Castors wear out, so hotel staff must be able to change one on a luggage trolley with a single key. Design the plate between castor and trolley.

Above it runs a steel tube of 25, lengthways over the plate's middle, to which it is fixed for good. Below it comes the castor's own top plate, 60 long and 70 wide, of 2.5 mm sheet. It has four holes of 6.6, at 21 lengthways and 27 sideways from the middle. The screws are M6 x 10 with 1.6 mm washers, from below. The wheel carries up to 690 N and trails 34 from the swivel's axis, in any direction. Indoor use; 120 plates a year.

One key means no loose nuts above, so the plate itself has the threads. It is 6 mm mild steel, laser-cut and tapped M6 at the four places. A 10 mm screw, less washer and castor sheet, reaches 5.9 mm into it: the whole thread is used and nothing sticks out on top.

At 62 x 76, it covers the castor's plate all round, and leaves 10 mm from each hole's middle to the nearest edge. Corners of 10 keep it from catching on luggage and legs.

With the wheel trailing sideways, one side of the plate takes 690 / 2 + 690 x 34 / 54 = 779 N, 27 mm from the tube's middle. In a section of 62 x 6 that makes 779 x 27 / 372 = 57 MPa. Mild steel is ample, and it welds well to the tube.

The model, in OpenSCAD:

```openscad
// Front castor plate.

$fn = 96;

eps = 0.01;

castor_plate = [62, 76, 6];
castor_bolts = mirrored(21, 27);

function mirrored(x, y) = [[x, y], [x, -y], [-x, y], [-x, -y]];

module rounded_rectangle(size, r) {
    offset(r)
        square([size[0] - 2 * r, size[1] - 2 * r], center = true);
}

// Holes from the plane along its normal.
module holes(points, d, depth) {
    for (p = points)
        translate([p[0], p[1], -eps])
            cylinder(d = d, h = depth + 2 * eps);
}

difference() {
    linear_extrude(castor_plate[2])
        rounded_rectangle(castor_plate, 10);
    holes(castor_bolts, 6, castor_plate[2]);
}
```
